We need a holder for the small loudspeaker at the back of a talking toy. Datum: the speaker's axis, z = 0 at the back face of its rim, z toward the grille, y downward.

The speaker weighs 11 g. Its rim is 32 mm across and 2.2 mm thick; behind it the basket is 26 mm across at z = 0 and narrows. The housing has two upright ribs at x = ±14.5 whose edges stand at z = 2.25, and the rim should lie against them. The housing also offers two bosses, 4.8 mm across, that end at y = −21 on x = ±10, z = −9.1. They take 2.2 mm screws driven upward.

Below y = 13, stay within x = ±13, because a cable pocket stands there. Allow 11 N along the axis for a fall, which is 100 g on the speaker. Quantity: 100,000 a year.

The speaker has to be held from behind and hung from above, so the clamp is an L: an upright plate with a shelf at its top. It is moulded in ABS, and one slide forms the shelf's two screw holes.

The plate is 2 mm thick with a 27 mm hole. That clears the 26 mm basket and leaves a seat 2.5 mm wide under the rim. A ring round the seat, 32.1 mm inside, centres the speaker. It is 1.8 mm high against the rim's 2.2 mm, so the rim and not the ring meets the housing's ribs.

The shelf lies against the bosses from y = −21 to −19 and is 26.6 mm wide. In a fall the plate bends just under it: 11 N x 19 mm over a section modulus of 26.6 x 2² / 6 = 17.7 mm³ gives 12 MPa, well within ABS. Below, the plate is round, and at y = 13 it reaches only 11.9 mm to each side.

CAD program (CadQuery, mm):

```python
"""Speaker clamp. z = 0 is the seat of the speaker's rim."""

from math import radians, tan
import cadquery as cq


def both(*places):
    """Each place on the right, and its twin on the left."""
    return [(side * x, y) for x, y in places for side in (1, -1)]


DRAFT = 1
CORE_DRAFT = 0.6
PLATE = 2
SMALL_CLEAR = 2.5
HANGER_Z = 104
SPEAKER_D = 32
SPEAKER_RIM = 2.2
SPEAKER_Y = 44.3
SPEAKER_Z = 83
SPEAKER_SCREWS = both((10, 33))


def post(d, root, tip, draft=CORE_DRAFT):
    """A round boss, or cored hole, d across at the tip and drafted toward the root."""
    wide = d + 2 * abs(tip - root) * tan(radians(draft))
    return cq.Workplane("XY", origin=(0, 0, root)).circle(wide / 2).extrude(tip - root, taper=draft)


def clamp_hanger_holes():
    return [(x, SPEAKER_Z - HANGER_Z + PLATE / 2, y - SPEAKER_Y + SPEAKER_RIM) for x, y in SPEAKER_SCREWS]


screw_x, screw_y, screw_z = clamp_hanger_holes()[0]
top, wide = SPEAKER_Z - HANGER_Z, screw_x + 3.3

plate = (
    cq.Workplane("XY")
    .circle(SPEAKER_D / 2 + 1.6)
    .extrude(-PLATE, taper=CORE_DRAFT)
    .union(
        cq.Workplane("XY")
        .center(0, top / 2)
        .rect(2 * wide, -top)
        .extrude(-PLATE, taper=CORE_DRAFT)
    )
)
bar = (
    cq.Workplane("XY")
    .center(0, top + PLATE / 2)
    .rect(2 * wide, PLATE)
    .extrude(screw_z - 3, taper=CORE_DRAFT)
)
screw_holes = (
    cq.Workplane("XZ", origin=(0, screw_y, 0))
    .pushPoints([(x, z) for x, _, z in clamp_hanger_holes()])
    .circle(SMALL_CLEAR / 2)
    .extrude(PLATE, both=True)
)

clamp = (
    plate
    .union(post(SPEAKER_D + 3.1, 0, SPEAKER_RIM - 0.4, DRAFT))
    .cut(post(SPEAKER_D + 0.1, SPEAKER_RIM, 0, DRAFT))
    .cut(cq.Workplane("XY").circle((SPEAKER_D - 5) / 2).extrude(-PLATE))
    .union(bar)
    .cut(screw_holes)
)

result = clamp
```
